This plate closes the gear case of a hand-held milling tool and carries the motor's lower bearing. Datum: the case's joint face and the motor axis, up positive.

- Case below: 92 mm across, with the corners of an 80 mm square and a 54 mm round about the spindle axis, and an 83 mm register 3 mm deep. Two 3 mm pins stand 5 mm out of it at (−27.5, 36.5) and (27.5, −36.5).
- Motor axis: bearing 6001 (28 x 8) from −3 to +5, circlip above it; shaft seal 22 x 4 from −8.5 to −4.5.
- Spindle axis, at (−23, 0): closed needle cup 12 x 10 from −8 to +2. The gear's circlip turns up to −10, the spindle's 12 mm shoulder up to −9.
- Motor housing above: foot at +13, four 4.8 mm screws at (±33.5, ±33.5), a 7.4 mm dowel 2 mm long round each.

A fan above must blow out sideways between plate and housing, but not toward +x, where the hand is. Gear forces put 260 N on the ball bearing. Grease below, dust above. 3,000 a year.

The plate needs two accurate bearing seats in a shape full of posts and bosses, so I die-cast it in A380 and machine the seats, holes and joint faces.

The flange is 4 mm thick. Four corner posts rise from it to the housing and carry the screws, with counterbores for the dowels. Three of the gaps between them are air outlets, 9 mm high; a cast wall fills the fourth, toward +x.

The 82.8 mm spigot only guides the plate into its register. The two pins, in 3.01 mm holes, set the needle cup in line with the spindle. The ball bearing and the cup sit 0.02 mm tight, in bosses with at least 3 mm of wall. The cup's bore is blind, with 2 mm of metal above it, so grease cannot pass there. The seal's seat has a 0.5 mm lead-in. Spigot, pin holes and lower seats are milled in one set-up, which keeps them true to each other.

CAD program (FreeCAD, mm):

```python
"""Gear plate, drawn about the motor axis, with the case's joint face at z = 128."""

from math import cos, radians, sqrt, tan
import FreeCAD as App
import Part
from FreeCAD import Vector

MODULE = 1
PINION_TEETH = 9
GEAR_TEETH = 35
HELIX = 17
MOTOR_X = round(MODULE * (PINION_TEETH + GEAR_TEETH) / 2 / cos(radians(HELIX)), 1)
TOP_NEEDLE = (8, 12, 10, 120)
SEAL = (12, 22, 4, 119.5)
FAN_BALL = (12, 28, 8, 125)
SEAL_TOP = SEAL[3] + SEAL[2]
PRESS = 0.02
PLATE_CLIP = (29.4, 24.2, 1.2, 133)
CASE_R, CASE_TOP, PLATE_TOP, HOUSING_Z, STOCK = 46, 128, 132, 141, 0.5
CORNER = 40
POST_FROM = 22.3
SCREW_AT = 33.5
SCREW_HOLE = 5.3
CASE_SCREWS = [(i * SCREW_AT, j * SCREW_AT) for i in (-1, 1) for j in (-1, 1)]
REGISTER_D, SPIGOT_D, REGISTER_Z, DOWEL_D, DOWEL_H = 83, 82.8, 125, 7.5, 2
CASE_PINS, CASE_PIN, CASE_PIN_HOLE = [(-27.5, 36.5), (27.5, -36.5)], (3, 10), 6  # put the plate's needle cup in line with the spindle
CASE_PIN_DRILL = 2.7
CASE_PIN_FREE = CASE_PIN[0] + 0.01
NEEDLE_FLOOR = TOP_NEEDLE[3] + TOP_NEEDLE[2]
SEAL_LEAD = 0.5
HOUSING_R = 45.5


def revolved(points):
    """A solid about z, through (radius, z)."""
    outline = Part.makePolygon([Vector(r, 0, z) for r, z in [*points, points[0]]])
    return Part.Face(outline).revolve(Vector(0, 0, 0), Vector(0, 0, 1), 360)


def peg(d, z0, z1, taper=1, at=(0, 0)):
    """A cone of diameter d at z0 that narrows by its taper on the way to z1."""
    end = d / 2 - abs(z1 - z0) * tan(radians(taper))
    return revolved([(0, z0), (d / 2, z0), (end, z1), (0, z1)]).translated(Vector(*at, 0))


def tube(d, bore, z0, z1):
    return revolved([(bore / 2, z0), (d / 2, z0), (d / 2, z1), (bore / 2, z1)])


def clip_groove(clip):
    """Diameter and ends of a circlip's groove; its play lies away from the load."""
    d, _, thick, z = clip
    return d, z, z + thick + 0.1


def case_pin_hole(d):
    """Reamed up from the joint face, and ending in its drill's point."""
    end = [(d / 2, 0), (CASE_PIN_DRILL / 2, 0), (CASE_PIN_DRILL / 2, 1), (0, 1.5)]
    return revolved([(0, CASE_TOP), (d / 2, CASE_TOP), *[(r, CASE_TOP + CASE_PIN_HOLE + z) for r, z in end]])


def post_outline(z, inset):
    """A corner post's section at z, with every side moved in by inset."""
    near, far = POST_FROM - 0.3 + inset, CORNER - inset
    bevel = 36 + inset * (sqrt(2) - 1)
    centre = CORNER - 4
    middle = centre + (far - centre) / sqrt(2)
    points = [
        Vector(centre, far, z),
        Vector(near, far, z),
        Vector(near, bevel, z),
        Vector(bevel, near, z),
        Vector(far, near, z),
        Vector(far, centre, z),
    ]
    edges = [Part.LineSegment(a, b).toShape() for a, b in zip(points, points[1:])]
    edges.append(Part.Arc(points[-1], Vector(middle, middle, z), points[0]).toShape())
    return Part.Wire(edges)


low, spindle, boss = CASE_TOP - STOCK, (-MOTOR_X, 0), SEAL[3]

plate = peg(2 * CASE_R, low, PLATE_TOP, 2).fuse(peg(54, low, PLATE_TOP, 2, spindle))

post = Part.makeLoft(
    [post_outline(low, 0), post_outline(HOUSING_Z, (HOUSING_Z - low) * tan(radians(1.5)))],
    True,
    True,
)
for angle in (0, 90, 180, 270):
    plate = plate.fuse(post.rotated(Vector(0, 0, 0), Vector(0, 0, 1), angle))

wall = revolved([
    (42.7, PLATE_TOP - 1),
    (CASE_R - 0.2, PLATE_TOP - 1),
    (HOUSING_R, HOUSING_Z + STOCK),
    (43.2, HOUSING_Z + STOCK),
]).common(
    Part.makeBox(CORNER, 2 * POST_FROM + 2, HOUSING_Z - low, Vector(CORNER / 2, -POST_FROM - 1, low))
)
plate = plate.fuse(wall)  # shuts the side toward the handle

for part in (
    revolved([(38, low), (38.2, REGISTER_Z + 0.5), (REGISTER_D / 2 + 0.4, REGISTER_Z + 0.5), (REGISTER_D / 2 + STOCK, low)]),  # spigot
    revolved([(0, boss), (14.5, boss), (14.7, 122), (17.3, 122), (17.6, low), (17.2, PLATE_TOP), (17, 136.5), (0, 136.5)]),
    peg(19.5, low, boss, 2, spindle),
):
    plate = plate.fuse(part)
plate = plate.removeSplitter()
plate = plate.cut(revolved([(0, 119), (9.9, 119), (10.1, 125.5), (13.2, 125.5), (13.6, 137), (0, 137)]))

for tool in (
    tube(120, SPIGOT_D, REGISTER_Z, CASE_TOP),
    peg(SEAL[1], SEAL[3], SEAL_TOP, 0),
    peg(SEAL[1] + 2 * SEAL_LEAD, SEAL[3], SEAL[3] + 1, 45),
    peg(FAN_BALL[1] - PRESS, FAN_BALL[3], HOUSING_Z, 0),
    peg(*clip_groove(PLATE_CLIP), 0),
    peg(TOP_NEEDLE[1] - PRESS, SEAL[3], NEEDLE_FLOOR, 0, spindle),
):
    plate = plate.cut(tool)
for x, y in CASE_PINS:
    plate = plate.cut(case_pin_hole(CASE_PIN_FREE).translated(Vector(x, y, 0)))

for x, y in CASE_SCREWS:
    depth = DOWEL_H + STOCK
    plate = plate.cut(Part.makeCylinder(SCREW_HOLE / 2, HOUSING_Z - boss, Vector(x, y, boss)))
    plate = plate.cut(Part.makeCylinder(DOWEL_D / 2, depth, Vector(x, y, HOUSING_Z - depth)))

result = plate.removeSplitter()
Part.show(result)
```
